The turret turns on a polishing robot's base and carries its shoulder; 300 a year. The datum is the base axis at the base reducer's flange, which has a 182 mm spigot and eight M10 on 204 mm. The base motor (95 mm pilot, M8 on 115 mm) stands 94 mm behind, on a face 84 mm up, and gears to a wheel on the reducer, whose hub runs in a 78 mm bearing held 42 mm up in this part. The shoulder axis is level, 150 mm ahead and 300 mm up. Its reducer (160 mm spigot, sixteen M8 on 175 mm) seats 61 mm to one side, its motor (110 mm pilot, M8 on 145 mm) 42 mm to the other. Cables rise from a 48 mm tube on the base axis, round which a 62 mm lip seal sits in this part, and must leave sideways. Both drives run in grease. A 30 mm stop post on the base, 178 mm behind the axis and ending 2 mm under the datum, must allow 165° each way. That post and the shoulder's stops, 118 mm from its axis at 112° ahead of upright and 87° behind it, take 26 kN. A hoist lifts the arm by this part.

The turret joins two drives at right angles and must stay hollow for cables. Ductile iron, sand cast round cores, gives that shape without dies and stands the stops' blows. Both motor seats and both reducer seats are machined in the one piece, so the gear centres and the shoulder's line depend on no joint.

Cores form separate rooms for the cables, the base gears' grease and the shoulder's grease. The neck is a box with 7 mm walls, opened by a window on each side for the cables. Ribs run under the shoulder's ring and under the front stop, and each stop pin has a seat 36 mm deep. The rib under the ring is 21 mm thick, so that it runs into the neck's wall over its whole height. At 18 mm it would stand up to 1.25 mm off that wall over its top 40 mm, a slot too thin for moulding sand.

A 28 mm tab under the skirt meets the base's post at about 171°, past the working 165°. The skirt's rim is cored out to 7 mm but stays 14 mm thick for 84 mm round the tab. A 26 kN blow shears the 7 mm wall above it at 26,000 / (84 × 7) = 44 MPa. The tab's root, 27.2 by 15.6 mm, bears more: struck 13 mm below, it bends at 26,000 × 13 × 6 / (15.6 × 27.2²) = 176 MPa, so the iron must be a grade that yields at 250 MPa or more, such as 400-15. Three M12 threads, 24 mm deep, take lifting eyes.

The model, in build123d:

```python
"""Turret.

x runs across, -y ahead and z up from the base's foot, so the brief's datum lies at z = 130. J1 is the base axis, J2 the shoulder's.
"""

import functools
import math
from collections import namedtuple
from build123d import *

J2_AHEAD, J2_HEIGHT = 150, 430
PITCH = {3: 0.5, 4: 0.7, 5: 0.8, 6: 1, 8: 1.25, 10: 1.5, 12: 1.75, 14: 2, 16: 2}
LEAD_IN = 0.8  # chamfer at the mouth of every seat
Holes = namedtuple("Holes", "places d depth kind through sunk pitch point", defaults=("plain", True, None, None, 140))
Seat = namedtuple("Seat", "plane steps")
Groove = namedtuple("Groove", "plane d depth width", defaults=(1.6, 2.5))


def up(z, x=0, y=0):
    return Plane((x, y, z), (1, 0, 0), (0, 0, 1))


def down(z, x=0, y=0):
    return Plane((x, y, z), (1, 0, 0), (0, 0, -1))


def right(x, y=0, z=0):
    return Plane((x, y, z), (0, 1, 0), (1, 0, 0))


def left(x, y=0, z=0):
    return Plane((x, y, z), (0, 1, 0), (-1, 0, 0))


def polar(r, angle):
    return r * math.cos(math.radians(angle)), r * math.sin(math.radians(angle))


def spots(plane, *points):
    return [Plane(plane.from_local_coords(p), plane.x_dir, plane.z_dir) for p in points]


def bolt_circle(plane, d, count, start=None):
    start = 180 / count if start is None else start
    return spots(plane, *(polar(d / 2, start + 360 * k / count) for k in range(count)))


def corners(plane, a, b):
    return spots(plane, (a / 2, b / 2), (-a / 2, b / 2), (-a / 2, -b / 2), (a / 2, -b / 2))


def tapped(places, d, depth, through=False, pitch=None):
    return Holes(places, d, depth, "tap", through, None, pitch or PITCH[d])


def stop_holes(places, joint):
    """A stop pin's seat, with a floor to stand on and a hole to drive it out."""
    return Holes(places, 8, STOPS[joint].seat + STOP_FLOOR, sunk=(STOP_D, STOPS[joint].seat))


def grease_ports(places, depth):
    """M10 x 1 threads for plugs, and the ways from them into the grease room."""
    return tapped(places, 10, 9, pitch=1), Holes(places, 9, depth)


def drill_depth(holes):
    """How deep the full diameter of the drill goes under a blind thread or dowel seat."""
    return holes.depth + (3 * holes.pitch if holes.kind == "tap" else 1.5)


def core_size(holes):
    return {"tap": round((holes.d - (holes.pitch or 0)) * 10 + 0.01) / 10, "ream": holes.d - 0.2, "plain": holes.d}[holes.kind]


def outline(points):
    """A flat face through (x, y, corner radius) points."""
    with BuildSketch() as sketch:
        Polygon(*(p[:2] for p in points), align=None)
        for x, y, *radius in points:
            if radius and radius[0]:
                fillet(sketch.vertices().sort_by_distance((x, y, 0))[0], radius[0])
    face = sketch.face()
    return face if face.normal_at().Z > 0 else -face


def oblong(x0, x1, y0, y1, r=0):
    return outline([(x0, y0, r), (x1, y0, r), (x1, y1, r), (x0, y1, r)])


def inset(face, by):
    return Face(face.outer_wire().offset_2d(-by)) if by else face


def prism(face, plane, length):
    with BuildPart() as part:
        extrude(plane * face, length, dir=plane.z_dir)
    return part.part


def lofted(faces, ruled=False):
    with BuildPart() as part:
        loft(faces, ruled=ruled)
    return part.part


def spun(points, plane=Plane.XY):
    """A body of revolution about the plane's z, through (radius, height, corner radius) points."""
    with BuildPart() as part:
        revolve(Plane(plane.origin, plane.x_dir, -plane.y_dir) * outline(points), Axis(plane.origin, plane.z_dir))
    return part.part


def sleeve(bore, d, z0, z1, plane=Plane.XY):
    return spun([(bore / 2, z0), (d / 2, z0), (d / 2, z1), (bore / 2, z1)], plane)


def cut(*solids):
    add(list(solids), mode=Mode.SUBTRACT)


def drill(*patterns):
    """Sinks patterns of holes into the part that is being built."""
    for holes in patterns:
        r, core = holes.d / 2, core_size(holes) / 2
        mouth = [(0, 0), (holes.sunk[0] / 2, 0), (holes.sunk[0] / 2, -holes.sunk[1]), (r, -holes.sunk[1])] if holes.sunk else [(0, 0), (r, 0)]
        deep = drill_depth(holes)
        end = [(0, -holes.depth)] if holes.through else [(core, -holes.depth), (core, -deep), (0, -deep - core / math.tan(math.radians(holes.point / 2)))]
        tool = spun([*mouth, (r, -holes.depth), *end])
        cut(*(place * tool for place in holes.places))


def bore(*seats):
    """Sinks stepped bores, each step with its lead-in."""
    for plane, steps in seats:
        points, top = [(0, 0)], 0
        for d, depth in steps:
            points += [(d / 2 + LEAD_IN, -top), (d / 2, -top - LEAD_IN), (d / 2, -depth)]
            top = depth
        cut(spun([*points, (0, -top)], plane))


def groove(*grooves):
    cut(*(sleeve(d - width, d + width, -depth, 0, plane) for plane, d, depth, width in grooves))


def blend(part, radius):
    """Rounds the edges where the last feature meets the body."""
    fillet(part.edges(Select.NEW), radius)


Motor = namedtuple("Motor", "frame pilot pilot_h circle screw flange body cap_d length shaft shaft_l collar key step", defaults=(1,))  # step: from the flange's edge in to the body
LARGE_MOTOR = Motor(102, 95, 5, 115, 8, 14, 132, 72, 170, 19, 55, 8, 6)  # 1.5 kW, J1
J2_MOTOR = Motor(130, 110, 5, 145, 8, 14, 92, 72, 130, 22, 55, 8, 6, step=7)  # 1.5 kW on a 130 flange, J2, which holds the arm's weight
Cycloid = namedtuple("Cycloid", "d flange spigot nose tail carrier hollow case_circle case_count case_screw out_circle out_count out_screw")
J1_REDUCER = Cycloid(222, 22, 182, 26, 14, 150, 66, 204, 8, 10, 120, 9, 10)
J2_REDUCER = Cycloid(189, 24, 160, 26, 18, 140, 24, 175, 16, 8, 106, 12, 10)
LARGE_RING = 87
Stop = namedtuple("Stop", "seat neck out lever")  # the length in the casting; the neck's diameter and length; how far out from the casting it is struck
STOPS = {"J1": Stop(36, 20, 33, 22), "J2": Stop(36, 20, 33, 22), "J3": Stop(44, 16, 32, 20)}
STOP_D = 25
STOP_FLOOR = 5
TURRET_Z = 130  # the turret's underside, on the J1 reducer's flange
TUBE_D = 48
J1_STOP_Z = 95
SKIRT_R, DECK_Z, J1_RING_R, TAB_W, TAB_Z = 180, 184, 116, 28, J1_STOP_Z + STOPS["J1"].lever
TAIL_W, TAIL_Y0, TAIL_Y1, TAIL_Z, TAIL_LEAN = 334, 14, 188, 211, 1.6
GEAR_MODULE, PINION_TEETH, WHEEL_TEETH = 2, 22, 72
J1_MOTOR_Y, J1_MOTOR_Z = GEAR_MODULE * (PINION_TEETH + WHEEL_TEETH) / 2, 214
GEAR_ROOM_D, GEAR_ROOM_Z = 176, 176
Bearing = namedtuple("Bearing", "bore d width inner ball")
WHEEL_BEARING = Bearing(60, 78, 10, 65, 5.4)
BEARING_FLOAT = 1
WHEEL_BOSS_D, WHEEL_BOSS_Z, WHEEL_BOSS_TOP = 96, 172, 194  # in the gear room's roof, for the J1 wheel's bearing and the tube's seal
J2_SEAT_X, J2_MOTOR_X, J2_RING_R, J2_BOSS_R, J2_ROOM_D = -61, 42, 100, 92, 154
J2_PAD = oblong(-J2_MOTOR.frame / 2, J2_MOTOR.frame / 2, -J2_MOTOR.frame / 2, J2_MOTOR.frame / 2, 28)  # under the motor's flange and its screws
SIDE_BOX_X, SIDE_BOX_Y0, SIDE_BOX_Y1, SIDE_BOX_Z = -120, -92, 26, 303
SIDE_PORT = left(SIDE_BOX_X, -33, 250)
GLAND_PORT = right(86, -28, 258)
DOME_X, DOME_Y, DOME_Z = 136, -26, 198
DECK_BOSS = up(202, 54, -140)
LIFT_X, LIFT_Y, LIFT_DEPTH, SHOULDER_EYE_X = 100, 164, 24, 20
EYE_FLAT_R, EYE_FLAT_DEPTH = 17, 2  # the shoulder's eye sits on a flat, which runs out toward the motor
J2_STOP_R, J2_STOP_ANGLES = 118, (112, -87)  # forward from upright
NECK = [(160, -66, 100, -142, 34, 24), (205, -60, 88, -143, 34, 22), (260, -58, 78, -164, 30, 22),
        (315, -56, 58, -192, -14, 20), (370, -52, 36, -214, -62, 18), (420, -50, 26, -226, -76, 16)]  # z, x0, x1, y0, y1, r
J2_FACE, J2_MOTOR_FACE, J1_MOTOR_FACE = left(J2_SEAT_X, -J2_AHEAD, J2_HEIGHT), right(J2_MOTOR_X, -J2_AHEAD, J2_HEIGHT), up(J1_MOTOR_Z, 0, J1_MOTOR_Y)
INPUT_D, INPUT_SEAL, SEAL_W = 34, 52, 7  # lip seal 34 x 52 x 7 on the input gears
TUBE_SEAL = 62  # lip seal 48 x 62 x 7
J1_SEAT = Seat(down(TURRET_Z), [(J1_REDUCER.spigot, J1_REDUCER.tail + 1)])
TUBE_SEAL_Z = WHEEL_BOSS_Z + WHEEL_BEARING.width + BEARING_FLOAT + SEAL_W
WHEEL_SEAT = Seat(down(WHEEL_BOSS_Z), [(WHEEL_BEARING.d, WHEEL_BEARING.width + BEARING_FLOAT), (TUBE_SEAL, TUBE_SEAL_Z - WHEEL_BOSS_Z),
                                       (TUBE_D + 4, WHEEL_BOSS_TOP - WHEEL_BOSS_Z)])
PILOT_GAP = 0.2
J1_MOTOR_SEAT = Seat(J1_MOTOR_FACE, [(LARGE_MOTOR.pilot, LARGE_MOTOR.pilot_h + PILOT_GAP)])
J1_MOTOR_GROOVE = Groove(J1_MOTOR_FACE.offset(-LARGE_MOTOR.pilot_h - PILOT_GAP), LARGE_RING, 1.6 - PILOT_GAP)
J2_SEAT = Seat(J2_FACE, [(J2_REDUCER.spigot, J2_REDUCER.tail + 1)])
J2_MOTOR_SEAT = Seat(J2_MOTOR_FACE, [(J2_MOTOR.pilot, J2_MOTOR.collar), (INPUT_SEAL, J2_MOTOR.collar + SEAL_W), (INPUT_D + 6, 20)])
J1_CASE_TAPS = tapped(bolt_circle(down(TURRET_Z), J1_REDUCER.case_circle, J1_REDUCER.case_count), 10, 21)
J1_MOTOR_TAPS = tapped(bolt_circle(J1_MOTOR_FACE, LARGE_MOTOR.circle, 4), 8, 14)
J2_CASE_TAPS = tapped(bolt_circle(J2_FACE, J2_REDUCER.case_circle, J2_REDUCER.case_count), 8, 18)
J2_MOTOR_TAPS = tapped(bolt_circle(J2_MOTOR_FACE, J2_MOTOR.circle, 4), 8, 13)
J2_STOP_HOLES = stop_holes([left(J2_SEAT_X, -J2_AHEAD - polar(J2_STOP_R, a)[1], J2_HEIGHT + polar(J2_STOP_R, a)[0]) for a in J2_STOP_ANGLES], "J2")
SIDE_PORT_TAPS = tapped(corners(SIDE_PORT, 88, 62), 5, 10, through=True)
GLAND_PORT_TAPS = tapped(corners(GLAND_PORT, 70, 40), 5, 23, through=True)
LIFTING_TAPS = tapped([up(TAIL_Z, x, LIFT_Y) for x in (-LIFT_X, LIFT_X)], 12, LIFT_DEPTH, through=True)
SHOULDER_EYE = up(J2_HEIGHT + J2_BOSS_R - EYE_FLAT_DEPTH, SHOULDER_EYE_X, -J2_AHEAD)
SHOULDER_EYE_TAP = tapped([SHOULDER_EYE], 12, LIFT_DEPTH)
TAIL_FACE = Plane((0, TAIL_Y1, TURRET_Z), (-1, 0, 0), (0, TAIL_Z - TURRET_Z, TAIL_LEAN))
TAIL_WALL, TAIL_NOTCH = 9, oblong(-45, 45, -20, 58, 10)  # behind the tail's cover; the J1 stop pin is renewed through it
TAIL_TAPS = tapped(corners(TAIL_FACE.shift_origin(TAIL_FACE.from_local_coords((0, 38))), 296, 56), 4, TAIL_WALL, through=True)
TURRET_EARTH_TAP = tapped([left(-72, -56, 228)], 5, 10)  # behind the conduit plate
TURRET_GREASE = grease_ports([up(TAIL_Z, -62, 34), up(TAIL_Z, 66, 46)], 38)  # inlet and vent; the spent grease leaves by the base's drain
J2_GREASE = grease_ports([Plane((14, -J2_AHEAD + polar(J2_BOSS_R, a)[0], J2_HEIGHT + polar(J2_BOSS_R, a)[1]), (1, 0, 0), (0, *polar(1, a))) for a in (0, 50)], 20)
SIDE_WINDOW, GLAND_WINDOW = oblong(-36, 36, -30, 30, 10), oblong(-27, 27, -22, 22, 8)


def neck(wall=0, rows=NECK):
    return lofted([up(z) * oblong(x0 + wall, x1 - wall, y0 + wall, y1 - wall, r - wall) for z, x0, x1, y0, y1, r in rows])


def j2_boss(stock=0):
    w = J2_MOTOR_X - J2_SEAT_X
    return spun([(0, -stock), (J2_RING_R, -stock), (J2_RING_R, 40, 6), (J2_BOSS_R - 5, 51, 6), (J2_BOSS_R - 5, 58, 6), (J2_BOSS_R, 65, 6), (J2_BOSS_R, w - 3, 10),
                 (72, w - 3), (71, w + stock), (0, w + stock)], right(J2_SEAT_X, -J2_AHEAD, J2_HEIGHT))


@functools.cache
def turret_body(stock=0):
    with BuildPart() as part:
        add(spun([(0, TURRET_Z), (SKIRT_R, TURRET_Z), (SKIRT_R - 0.5, 142, 3), (SKIRT_R - 6, 144, 2), (SKIRT_R - 7, 152, 6), (142, DECK_Z, 30), (0, DECK_Z)]))
        add(neck())
        blend(part, 12)
        for x in (-DOME_X, DOME_X):
            add(spun([(0, 150), (28, 150), (19, DOME_Z, 9), (0, DOME_Z)], up(0, x, DOME_Y)))
            blend(part, 8)
        tail = lofted([up(z) * oblong(-TAIL_W / 2 + lean, TAIL_W / 2 - lean, TAIL_Y0 + lean, TAIL_Y1 - lean, 8) for z, lean in ((TURRET_Z, 0), (TAIL_Z, TAIL_LEAN))])
        add(tail.fillet(4, tail.edges().group_by(Axis.Z)[-1]))
        add(j2_boss(stock))
        add(lofted([J2_MOTOR_FACE.offset(z) * inset(J2_PAD, lean) for z, lean in ((-5, -0.5), (stock, 0))]))
        add(sleeve(0, 2 * J1_RING_R, TURRET_Z - stock, TURRET_Z + 10))
        add(prism(oblong(SIDE_BOX_X, -22, SIDE_BOX_Y0, SIDE_BOX_Y1), up(DECK_Z - 10), TAIL_Z - DECK_Z + 12))
        box = prism(oblong(SIDE_BOX_X - stock, -22, SIDE_BOX_Y0, SIDE_BOX_Y1), up(TAIL_Z + 2), SIDE_BOX_Z - TAIL_Z - 2)
        add(box.fillet(6, box.edges().filter_by(Axis.X).group_by(Axis.Z)[-1]))
        add(prism(outline([(-128, 170), (-85, 170), (-85, SIDE_BOX_Z - 2), (-112, SIDE_BOX_Z - 2, 8)]), right(-76), 21))  # rib under the J2 ring, thick enough to meet the neck's wall up to its top
        add(prism(outline([(-160, 303), (-190, 303, 6), (-250, 376), (-160, 376)]), right(-54), 20))  # buttress under the front stop
        add(prism(outline([(-160, 280), (-232, 392, 10), (-160, 392)]), right(12), 16))  # web under the motor's boss
        add(spun([(0, 0), (11, 0, 4), (14, -36), (0, -36)], DECK_BOSS))
        add(prism(oblong(-43, 43, -28, 28, 8), GLAND_PORT.offset(-26), 26 + stock))
        add(lofted([J1_MOTOR_FACE.offset(z) * inset(oblong(-55, 55, -54, 55, 10), lean) for z, lean in ((-10, -0.5), (stock, 0))]))
        for place in J2_STOP_HOLES.places:
            toward = (place.origin - J2_FACE.origin).normalized()
            add(prism(outline([(-28, -35), (22, -20, 20), (22, 20, 20), (-28, 35)]), Plane(place.origin, toward, (1, 0, 0)).offset(-stock), J2_STOP_HOLES.depth + stock))
        add(lofted([up(z) * oblong(150 + lean, 164 - lean, -66 + lean, -44 - lean, 4) for z, lean in ((146, 0), (228, 1.5))]))  # post for the motor leads
        add(lofted([up(z) * oblong(lean - TAB_W / 2, TAB_W / 2 - lean, -SKIRT_R - 3, -SKIRT_R + 13 - lean, 2) for z, lean in ((TAB_Z, 1), (TURRET_Z + 8, 0))]))  # J1 stop tab
    return part.part


@functools.cache
def turret_rooms():
    """The cored rooms: for the cables, for J2's grease, for the J1 gears, and the relief under the deck."""
    floor = GEAR_ROOM_Z + 13
    with BuildPart() as cable_room:
        add(neck(7))
        add(prism(oblong(SIDE_BOX_X + 10, -30, SIDE_BOX_Y0 + 7, SIDE_BOX_Y1 - 7, 4), up(floor), SIDE_BOX_Z - 7 - floor))
        split(bisect_by=up(floor), keep=Keep.TOP)
        cut(sleeve(0, WHEEL_BEARING.d, floor, WHEEL_BOSS_TOP))
        add(sleeve(0, TUBE_D + 8, WHEEL_BOSS_TOP, WHEEL_BOSS_TOP + 25))
        cut(spun([(0, -100), (97, -100), (97, -30), (85, -18), (85, 100), (0, 100)], right(0, -J2_AHEAD, J2_HEIGHT)), prism(oblong(-100, 100, -300, 0), up(J2_HEIGHT - 60), 100))
        add(prism(SIDE_WINDOW, SIDE_PORT.offset(-14), 40))
        add(prism(GLAND_WINDOW, GLAND_PORT.offset(-30), 56))
        earth = TURRET_EARTH_TAP.places[0].origin
        cut(prism(oblong(earth.Y - 8, earth.Y + 8, floor - 10, earth.Z + 8, 7), right(earth.X), 16))
    w = J2_MOTOR_X - J2_SEAT_X
    with BuildPart() as grease_room:
        add(spun([(0, -30), (J2_ROOM_D / 2, -30), (J2_ROOM_D / 2, w - 20, 10), (0, w - 20)], right(J2_SEAT_X, -J2_AHEAD, J2_HEIGHT)))
        cut(spun([(0, -36), (12, -36, 4), (14, 2), (0, 2)], SHOULDER_EYE))
    with BuildPart() as gear_room:
        r, z = WHEEL_BOSS_D / 2, WHEEL_BOSS_Z - 2.5
        add(spun([(0, 100), (GEAR_ROOM_D / 2, 100), (GEAR_ROOM_D / 2, GEAR_ROOM_Z, 6), (r - 1, GEAR_ROOM_Z), (r - 3, z), (35, z), (34, z + 11),
                  (23, z + 11), (22, WHEEL_BOSS_TOP), (0, WHEEL_BOSS_TOP)]))
        add(sleeve(0, 58, TURRET_Z + 18, J1_MOTOR_Z + 30, up(0, 0, J1_MOTOR_Y)))
    with BuildPart() as relief:
        add(spun([(GEAR_ROOM_D / 2 + 10, 100), (166, 100), (166, 149, 6), (139, DECK_Z - 7, 20), (GEAR_ROOM_D / 2 + 10, DECK_Z - 7, 6)]))
        add(prism(oblong(TAIL_WALL - TAIL_W / 2, TAIL_W / 2 - TAIL_WALL, TAIL_Y0 + TAIL_WALL, TAIL_Y1 - TAIL_WALL, 6), up(100), TAIL_Z - 107))
        add([spun([(0, 146), (21, 146), (13, DOME_Z - 7, 4), (0, DOME_Z - 7)], up(0, x, DOME_Y)) for x in (-DOME_X, DOME_X)])  # the domes are hollow
        rim = spun([(160, 100), (SKIRT_R - 7, 100), (SKIRT_R - 8, 135), (160, 143)])  # the skirt's rim is as thin as its wall, except round the stop tab
        add(rim - prism(oblong(-1.5 * TAB_W, 1.5 * TAB_W, -SKIRT_R, 0), up(100), 50))
        cut(sleeve(0, 2 * J1_RING_R, 90, 160), sleeve(0, GEAR_ROOM_D + 22, 90, TAIL_Z), sleeve(0, 76, 90, TAIL_Z, up(0, 0, J1_MOTOR_Y)))
        cut(prism(oblong(-62, 62, 0, 158, 10), up(J1_MOTOR_Z - 22), 30), prism(oblong(-125, 100, -10, 42), up(DECK_Z - 5), 40))
        cut(*(prism(oblong(x - 14, x + 14, LIFT_Y - 14, TAIL_Y1 + 10, 12), up(TAIL_Z - LIFT_DEPTH), LIFT_DEPTH) for x in (-LIFT_X, LIFT_X)))
        add(prism(TAIL_NOTCH, TAIL_FACE.offset(-TAIL_WALL - 3), TAIL_WALL + 4))
    return cable_room.part, grease_room.part, gear_room.part, relief.part


with BuildPart() as part:
    add(turret_body())
    cut(*turret_rooms(), sleeve(0, WHEEL_BOSS_D, WHEEL_BOSS_Z - 3, WHEEL_BOSS_Z), prism(oblong(-EYE_FLAT_R, 30, -30, 30), SHOULDER_EYE, EYE_FLAT_DEPTH + 1))
    bore(J1_SEAT, WHEEL_SEAT, J1_MOTOR_SEAT, J2_SEAT, J2_MOTOR_SEAT)
    groove(J1_MOTOR_GROOVE)
    drill(J1_CASE_TAPS, J1_MOTOR_TAPS, J2_CASE_TAPS, J2_MOTOR_TAPS, J2_STOP_HOLES, SIDE_PORT_TAPS, GLAND_PORT_TAPS)
    drill(LIFTING_TAPS, SHOULDER_EYE_TAP, TAIL_TAPS, TURRET_EARTH_TAP, *TURRET_GREASE, *J2_GREASE)

result = part.part
```
